Up to ten fine-stranded wires, a bundle about 4 mm thick, run through an aluminium tube in the middle of a robot's wrist joints. The tube is 68.6 mm long with an 8.0 mm bore, opened by 0.4 mm a side over the last millimetre at each end. It turns up to 170 degrees each way while the wires are held at both ends, so they twist and rub inside it all day. Give them a surface that won't wear their insulation, over the tube's whole length. Keep at least 6.5 mm clear for threading. Whatever you fit must stay in place without screws, and it goes in from one end before the wires. The joint runs warm but dry. Plan for 600 a year.

The wires need a slippery skin between them and the metal, not a stronger tube. PTFE has the lowest friction of the common plastics, stands the joint's warmth and needs no grease. It is sold as extruded tube, so the part is a straight cut and needs no tool.

The outside is 8.1 mm for the 8.0 mm bore. That 0.1 mm squeeze holds the liner by friction, and the tube's opened ends guide it in. Glue would hardly stick to PTFE anyway.

With a 0.4 mm wall the bore is 7.3 mm, well over the 4 mm bundle, so the wires can shift and share the twist along the whole length. The liner is 68.6 mm long, as long as the tube, so no metal edge is left bare where the wires enter and leave.

CAD program (FreeCAD, mm):

```python
"""Tube liner 14."""

import FreeCAD as App
import Part
from FreeCAD import Vector

gear_len = 26
winding = 15

REAR_WALL = 6
ENCODER_ROOM = 6
SPIGOT_LEN = 2
BRAKE_LEN = 10
TUBE_BORE = 8
LINER = (TUBE_BORE + 0.1, 7.3)  # PTFE, pushed into each cable tube: the wires twist in it and touch no metal
BOARD = 1.6

brake = gear_len + winding + 2
floor = brake + BRAKE_LEN
back = floor + REAR_WALL
board = back + ENCODER_ROOM
tube_len = SPIGOT_LEN + board + BOARD


def plain_ring(outer, inner, length):
    return Part.makeCylinder(outer / 2, length).cut(Part.makeCylinder(inner / 2, length))


result = plain_ring(*LINER, tube_len)
Part.show(result)
```
